Two small wheels drive a 225 g toy robot over printed card and table tops. The tyre gives them grip, must not mark the card, and must stay on the hub without adhesive.

Radii are from the wheel's axis, widths from its middle plane.

- Hub rim: radius 13.5, 3.5 either side of the plane.
- Ridge on the rim: up to radius 14.5, 1.2 either side at its foot and 1.0 at its top, with six gaps 3 wide at equal spacing.
- Running radius: 16, which sets the robot's height.
- The wheel's opening in the floor is 9 wide.
- Load: 0.7 N while driving, 45 N when a child presses on the robot.
- Stall torque: 0.03 N m.
- It climbs card edges 1 mm high, which takes a friction coefficient of 0.37.

Make 40,000 a year.

Grip without marks points to silicone, which is soft and leaves no stain on card. It is compression moulded. The parting lies at a shoulder so that the tread carries no flash, and the finished tyre strips off the core despite its inner groove.

The bore's radius is 13.2 mm, so the rim stretches it by 0.3 / 13.2 = 2.3 %. That holds it snug but would not alone stop it creeping. A groove over the hub's ridge locks it sideways, and six keys in the ridge's gaps drive it. At stall they share 30 N mm / 14 mm = 2.1 N.

The stretch also lifts the tread. Silicone keeps its volume, so at an unchanged width a tyre moulded at the running radius would measure √(16² + 13.5² − 13.2²) = 16.25 mm on the hub, 0.25 mm too much. The tyre is therefore moulded with an outer radius of 15.75 mm, which gives √(15.75² + 13.5² − 13.2²) = 16.0 mm on the hub.

The tyre is 7 mm wide, 1 mm clear of its opening on each side, and 2.55 mm thick beside the ridge as moulded. Thirty cross grooves, 0.4 mm deep, give the tread edges for the card's step. The outer corners are rounded by 0.8 mm. The friction on card needs a test.

The model, in FreeCAD:

```python
"""Tyre."""

import FreeCAD as App
import Part
from FreeCAD import Vector

wheel_r = 16
tread_lift = 0.25  # the stretch on the rim lifts the tread to wheel_r
wheel_w = 7
rim_r, ridge_h, ridge_w, tyre_stretch = 13.5, 1, 2.4, 0.3
treads = 30
tyre_keys = 6
tyre_key_w = 3


def make_tyre():
    half, inner, outer = wheel_w / 2, rim_r - tyre_stretch, wheel_r - tread_lift  # as moulded
    origin, axis = Vector(0, 0, 0), Vector(0, 0, 1)

    side = [(outer, half), (inner, half), (inner, ridge_w / 2 + 0.03), (rim_r + ridge_h, ridge_w / 2 - 0.2)]
    points = [Vector(r, 0, -z) for r, z in side[::-1]] + [Vector(r, 0, z) for r, z in side]
    section = Part.Face(Part.makePolygon(points + points[:1]))
    tyre = section.revolve(origin, axis, 360)
    tyre.rotate(origin, axis, 180 / tyre_keys)  # the seam lies in a key and a tread groove
    rims = [e for e in tyre.Edges if isinstance(e.Curve, Part.Circle) and abs(e.Curve.Radius - outer) < 1e-4]
    tyre = tyre.makeFillet(0.8, rims)

    key_h = ridge_w + 0.1
    key = Part.makeBox(2 * ridge_h, tyre_key_w, key_h, Vector(rim_r, -tyre_key_w / 2, -key_h / 2))
    tyre = tyre.fuse([key.rotated(origin, axis, (i + 0.5) * 360 / tyre_keys) for i in range(tyre_keys)])

    groove = Part.makeCylinder(0.5, wheel_w, Vector(outer + 0.1, 0, -half))
    return tyre.cut([groove.rotated(origin, axis, (i + 0.5) * 360 / treads) for i in range(treads)])


result = make_tyre()
Part.show(result)
```
